Design the soft link between a camera gimbal and its mounting rail. Four of them hang the gimbal, 70 g with its camera, and keep the vehicle's vibration out of the picture. Heights are from the top of the gimbal's ear.

Requirements:
- The ear is 2.5 thick, with a Ø3.0 hole. From below, a pocket Ø5.3 is 1.3 deep round the hole.
- The rail ends in a tongue 1.6 wide and 1.3 high, its underside at 4.2, with an arrow head 4.4 wide. The free tongue behind the head is 3.5 long.
- It goes in and comes out by hand, without tools or loose fasteners.
- It yields in every direction, and holds a brief pull of 10 N when someone pushes the camera.
- Outdoor temperatures and sun. 80,000 a year.

Silicone stays soft in the cold and stands sun, and it stretches enough to be its own fastener. I press it in a split mould.

Under the ear sits a solid button, Ø5.0 × 1.2, inside the pocket; a Ø3.0 neck fills the hole. Above the ear come two bellows, each 1.8 high, Ø4.7 at the belly and Ø3.3 at the waist. They are solid and don't fold: the silicone itself stretches, squeezes and shears, and so gives sideways as well as up and down. At 40 Shore A, or about 1.5 MPa, the two together are some 6 N/mm stiff up and down. The hanging weight also stretches the neck, at some 9 N/mm, and the side walls of the eye, at some 6, which leaves the whole damper some 2 N/mm. Four dampers under 70 g then swing at about 55 Hz, and keep out only what lies above some 80 Hz, so the hardness has to be settled by a trial on the vehicle. A 3.4 mm square block then holds the eye, 1.6 × 1.3, which is stretched over the arrow head.

A tail rises to 11.1 and ends in a flared cap to grip. It is threaded up through the ear and pulled until the button seats. On the way the solid bellows, Ø4.7, must stretch to some 2.5 times their length to pass the Ø3.0 hole, so this has to be tried by hand, with the silicone wetted, to see that the tail bears it.

The eye's side walls carry 10 N on about 5.6 mm², or 1.8 MPa. The weak spot is the roof of the eye: the tail's slot begins 0.5 mm above it, so the pull has to be tested.

CAD program (FreeCAD, mm):

```python
"""Damper. Its origin lies on the top of the ear."""

import FreeCAD as App
import Part
from FreeCAD import Vector

BASE_Z = 4.8
EAR_T = 2.5
EAR_HOLE_D = 3.0
EAR_POCKET_H = 1.3
TONGUE_W, TONGUE_H, TONGUE_Z = 1.6, 1.3, 11.5
BELLOWS_D, WAIST_D, BELLOWS_H = 4.7, 3.3, 1.8
EYE_BLOCK, EYE_TOP = 3.4, 6.0
TAIL_ROOT, TAIL_NECK, TAIL_CAP = (2.9, 2.7), (1.9, 2.0), (2.2, 2.6)
TAIL_H, CAP_H, CAP_FLARE, TAIL_SLOT_W, TAIL_SLOT_H = 11.1, 0.7, 0.4, 1.1, 3.0
BUTTON_D, BUTTON_H = 5.0, 1.2
EAR_TOP = BASE_Z + EAR_T


def rounded_rectangle(width, depth, radius, z):
    """A closed wire at height z, centred on the Z axis."""
    x, y = width / 2 - radius, depth / 2 - radius
    centres = [(x, y), (-x, y), (-x, -y), (x, -y)]
    arcs = [Part.makeCircle(radius, Vector(cx, cy, z), Vector(0, 0, 1), 90 * i, 90 * (i + 1))
            for i, (cx, cy) in enumerate(centres)]
    edges = []
    for i, arc in enumerate(arcs):
        following = arcs[(i + 1) % 4]
        edges += [arc, Part.makeLine(arc.Vertexes[-1].Point, following.Vertexes[0].Point)]
    return Part.Wire(edges)


def arc_xz(*points):
    """An arc through three (x, z) points."""
    return Part.Arc(*[Vector(x, 0, z) for x, z in points]).toShape()


neck_z = EAR_POCKET_H - EAR_T

# Solid button under the ear, neck and two bellows
corners = [(WAIST_D / 2, 2 * BELLOWS_H), (0, 2 * BELLOWS_H), (0, neck_z - BUTTON_H),
           (BUTTON_D / 2 - 0.5, neck_z - BUTTON_H), (BUTTON_D / 2, neck_z - BUTTON_H / 2),
           (BUTTON_D / 2, neck_z), (EAR_HOLE_D / 2, neck_z), (EAR_HOLE_D / 2, 0), (WAIST_D / 2 + 0.2, 0)]
profile = Part.makePolygon([Vector(x, 0, z) for x, z in corners]).Edges
profile.append(arc_xz((WAIST_D / 2 + 0.2, 0), (BELLOWS_D / 2, BELLOWS_H / 2), (WAIST_D / 2, BELLOWS_H)))
profile.append(arc_xz((WAIST_D / 2, BELLOWS_H), (BELLOWS_D / 2, 1.5 * BELLOWS_H), (WAIST_D / 2, 2 * BELLOWS_H)))
damper = Part.Face(Part.Wire(profile)).revolve(Vector(0, 0, 0), Vector(0, 0, 1), 360)

eye_block = Part.Face(rounded_rectangle(EYE_BLOCK, EYE_BLOCK, 0.8, 2 * BELLOWS_H))
eye_block = eye_block.extrude(Vector(0, 0, EYE_TOP - 2 * BELLOWS_H))

# Pull tail with its cap
cap_outline = rounded_rectangle(*TAIL_CAP, 0.5, TAIL_H - CAP_H)
tail = Part.makeLoft([
    rounded_rectangle(*TAIL_ROOT, 0.5, EYE_TOP),
    rounded_rectangle(*TAIL_NECK, 0.4, TAIL_H - CAP_H - CAP_FLARE),
    cap_outline,
], True, True)
cap = Part.Face(cap_outline).extrude(Vector(0, 0, CAP_H))
cap = cap.makeFillet(0.2, [e for e in cap.Edges if abs(e.CenterOfMass.z - TAIL_H) < 1e-4])
damper = damper.multiFuse([eye_block, tail, cap]).removeSplitter()

slot_top = EYE_TOP + TAIL_SLOT_H
slot = Part.Face(Part.makePolygon([
    Vector(TAIL_SLOT_W / 2, -EYE_BLOCK, EYE_TOP),
    Vector(TAIL_SLOT_W / 4, -EYE_BLOCK, slot_top),
    Vector(-TAIL_SLOT_W / 4, -EYE_BLOCK, slot_top),
    Vector(-TAIL_SLOT_W / 2, -EYE_BLOCK, EYE_TOP),
    Vector(TAIL_SLOT_W / 2, -EYE_BLOCK, EYE_TOP),
])).extrude(Vector(0, 2 * EYE_BLOCK, 0))
slot = slot.makeFillet(0.2, [e for e in slot.Edges
                             if abs(e.CenterOfMass.z - slot_top) < 1e-4 and abs(e.CenterOfMass.y) < 1e-4])
tongue_hole = Part.makeBox(TONGUE_W, 2 * EYE_BLOCK, TONGUE_H,
                           Vector(-TONGUE_W / 2, -EYE_BLOCK, TONGUE_Z - EAR_TOP))

result = damper.cut(slot).cut(tongue_hole).removeSplitter()
Part.show(result)
```
